A 117 kg multicopter stands on two runners, and this is one of them. Measured from its middle, it passes through two leg fittings at 232 mm fore and aft, each 62 mm long with a 35.25 mm bore for bonding and a 4 mm cross pin square to the runner, 21.5° off level. Rubber feet with a 34 mm bore stretch 25 mm onto its ends, and must touch the ground at least 700 mm apart. A 3 g landing puts 860 N on each foot, often on wet ground. Eighty are needed a year.

The fittings fix the outside at 35 mm, which leaves wall, length and alloy to choose. At 820 mm long, the feet bear about 398 mm from the middle, nearly 800 mm apart.

Each foot then bends the tube at its leg with 860 N × 166 mm = 143 N m. A 2 mm wall gives a section modulus of 1,620 mm³, so the stress is 88 MPa. 7075-T6 takes that with a wide margin, and keeps the runner light.

It is drawn tube, sawn to length, with two 4 mm holes drilled right through at 232 mm from the middle. The pins lie only 21.5° off level, so their holes are close to the neutral axis for landing loads and cost little strength. Anodising protects it from water, and the bore's play leaves room for that coat and the glue.

The part in CadQuery (millimetres):

```python
"""Skid."""

import cadquery as cq

SKID_D = 35
SKID_L = 820
LEG_Y, GEAR_WALL = 232, 2
SPRING_PIN = 4  # pin as fitted (4.5 when free)
BOTH = (1, -1)

tube = cq.Workplane("XY").circle(SKID_D / 2).circle(SKID_D / 2 - GEAR_WALL).extrude(SKID_L)

# Spring pin holes across a tube that stands on z = 0.
pin_holes = (
    cq.Workplane("YZ")
    .pushPoints([(0, SKID_L / 2 + s * LEG_Y) for s in BOTH])
    .circle(SPRING_PIN / 2)
    .extrude(SKID_D / 2, both=True)
)

result = tube.cut(pin_holes)
```
